A greased spiral spring lies in the open chamber of a plastic reel. Something has to keep the coil in when the reel is handled, and later while it turns. Heights are from the chamber wall's free edge, inwards.

- Chamber: 41.6 mm inside radius, wall about 2 mm thick.
- Windows: four in that wall, each 6.4 mm wide and open from 0.8 to 1.8 mm. Their centres lie 24 mm to either side of one centreline, two at each end.
- Spring: its edge begins at 1.8 mm.
- Fixed arbor foot: 38 mm diameter on the axis, reaching up to 1.2 mm. The cover turns round it and must not touch.
- Fitted by hand without tools, after the spring.
- 200,000 a year, at -20 to 80 °C.

The load is only the coil's weight and its push when the reel is handled, so a thin flexible sheet is enough. Polypropylene of 0.8 mm stands grease and bends without cracking. A steel-rule die cuts it flat, a far cheaper tool than a mould.

The cover is a ring, 82.8 mm outside, that drops into the chamber with 0.2 mm of play all round. Its 41 mm hole passes the fixed foot at 1.5 mm. Four ears, 6 mm wide, reach out to 43 mm radius and into the windows, where the sheet has 0.1 mm of play above and below.

All four ears point along the same line. Bowing the ring once along that line draws them all in together, and when it is let go they spring into their windows. At 1.6 mm beyond the ring they are short enough for a slight bow.

CAD program (CadQuery, mm):

```python
"""Spring cover. Keeps the coil in the reel; it is bowed to spring its four ears into the chamber's windows.

z = 0 is the cover's outer face, 0.9 mm inwards of the chamber wall's free edge; z runs inwards.
"""

import cadquery as cq

DRUM_R = 49.5
CHAMBER_R = 41.5
COVER_T = 0.8
COVER_HOLE = 41
COVER_PLAY = 0.1
EAR_Y, EAR_W, EAR_L = 24, 6, 1.5

ears = (
    cq.Workplane("XY")
    .pushPoints([(0, -EAR_Y), (0, EAR_Y)])
    .rect(2 * DRUM_R, EAR_W)
    .extrude(COVER_T)
    .intersect(cq.Workplane("XY").circle(CHAMBER_R + EAR_L).extrude(COVER_T))
)

cover = (
    cq.Workplane("XY")
    .circle(CHAMBER_R - COVER_PLAY)
    .circle(COVER_HOLE / 2)
    .extrude(COVER_T)
    .union(ears)
)

result = cover
```
